Inside the grip of a charging plug, a 17 mm cable lies in a half-round cradle, and this part presses it down so that it holds against a 200 N pull. Taking the cable's axis as datum, the cradle's edges lie 0.6 mm below it; the cradle is 13 mm long, with a flange across one end that stands higher than this part; two ribs in the cradle stand 3 mm before and behind the middle, and two 2.9 mm screws, 9.5 mm long, enter it 13.5 mm to each side. Everything, screw heads included, must pass into a round bore of 35 mm; 50,000 a year.

The screws must squeeze the cable and not the cradle. So the ears stop 0.6 mm above the axis, which leaves a 1.2 mm gap to close on a thin cable.

An arch with a 2.5 mm wall covers the upper half of the jacket. Its two ribs lie straight above those of the cradle and bite 1 mm deep, so the jacket is pinched between pairs and cannot slip past one rib at a time.

The ears are 2.5 mm thick and end 16.6 mm from the axis. With heads 5.5 mm wide and 2.4 mm high on top, the furthest corner is about 16.9 mm out, inside the bore. The holes are 3.4 mm, so the threads catch only in the cradle. Glass-filled nylon carries the load, and with the arch open downwards a two-plate mould is enough.

The part in CadQuery (millimetres):

```python
"""Clamp saddle. Its ribs face the cradle's; its ears stand clear of the cradle, so that the screws bear on the jacket"""

import cadquery as cq

CLEAR_HOLE = 3.4
CABLE_D, BITE, RIB_W, RIB_PITCH = 17, 1, 2, 6
CABLE_R = CABLE_D / 2
CLAMP_W, CLAMP_WALL, CLAMP_GAP, CLAMP_SCREW_X, EAR_X = 13, 2.5, 1.2, 13.5, 16.6
EAR_Y = CLAMP_GAP / 2 + CLAMP_WALL
CLAMP_SCREWS = [(x, 0) for x in (-CLAMP_SCREW_X, CLAMP_SCREW_X)]

width = CLAMP_W - 1
saddle = (
    cq.Workplane("XY")
    .circle(CABLE_R + CLAMP_WALL)
    .extrude(width, both=True)
    .union(cq.Workplane("XY").box(2 * EAR_X + 1, 2 * EAR_Y, 2 * width))
    .cut(cq.Workplane("XY").circle(CABLE_R).extrude(width, both=True))
)
for side in (-1, 1):
    rib = (
        cq.Workplane("XY", origin=(0, 0, side * RIB_PITCH / 2))
        .circle(CABLE_R + 1)
        .circle(CABLE_R - BITE)
        .extrude(RIB_W / 2, both=True)
    )
    saddle = saddle.union(rib)

outline = cq.Sketch().rect(width, 2 * EAR_X).vertices().fillet(2)
envelope = (
    cq.Workplane("ZX", origin=(0, CLAMP_GAP / 2, 0))
    .placeSketch(outline)
    .extrude(CABLE_D, taper=1)
)
screw_holes = (
    cq.Workplane("XZ")
    .pushPoints(CLAMP_SCREWS)
    .circle(CLEAR_HOLE / 2)
    .extrude(CABLE_D, both=True)
)

result = saddle.intersect(envelope).cut(screw_holes)
```
